Design the piece that sets a swivel caster at its height under the base plate of a carrier robot.

- Caster: top plate 69.85 mm square and 3 mm thick, with its top face 100 mm above the floor. It has four 6.6 mm holes on a 50 mm square.
- Base plate: underside 125 mm above the floor, 7.94 mm thick, with M6 threads on the same square.
- A frame rail's face stands 37 mm from the swivel axis on one side.
- Load: up to 1,000 N down. The wheel touches the floor 25 mm off the axis, in any direction.
- Dry indoor floors.
- Needed: 200 a year.

The gap is 125 − 100 = 25 mm, and only that height has to be accurate. Four loose tubes would carry the load, but somebody would have to hold each one while its screw goes up from below. One block stays together, so I cut slices from 69.85 mm square 6061 bar and mill both faces.

The outline matches the caster's plate and leaves 2.1 mm to the rail. The wheel's contact, 25 mm off the axis, stays inside the block's half width of 34.9 mm, so the load doesn't try to lever it over an edge.

Stress decides nothing here: 1,000 N on 3,490 mm² is 0.3 MPa, and the wheel's 25 mm offset adds 0.7 MPa of bending at the worst corner, 1 MPa in all. So a 40 mm bore goes through the middle. It saves 85 g a piece and leaves 12 mm of metal between it and each 6.6 mm screw hole.

The model, in CadQuery:

```python
"""Caster spacer. z = 0 is its underside, which lies on the caster's plate 100 mm above the floor."""

import cadquery as cq

CLEAR = {3: 3.4, 4: 4.5, 5: 5.5, 6: 6.6, 8: 9, 10: 11}
PROFILE = 30
HALF = PROFILE / 2
BASE_RAIL_Z = 110
BASE_UNDER = BASE_RAIL_Z + HALF
CASTER_H = 100
CASTER_PLATE = 69.85
CASTER_HOLES = 50
SPACER_BORE = 40
SPACER_H = BASE_UNDER - CASTER_H

result = (
    cq.Workplane("XY")
    .box(CASTER_PLATE, CASTER_PLATE, SPACER_H, centered=(True, True, False))
    .faces(">Z")
    .workplane()
    .hole(SPACER_BORE)
    .rarray(CASTER_HOLES, CASTER_HOLES, 2, 2)
    .hole(CLEAR[6])
)
```
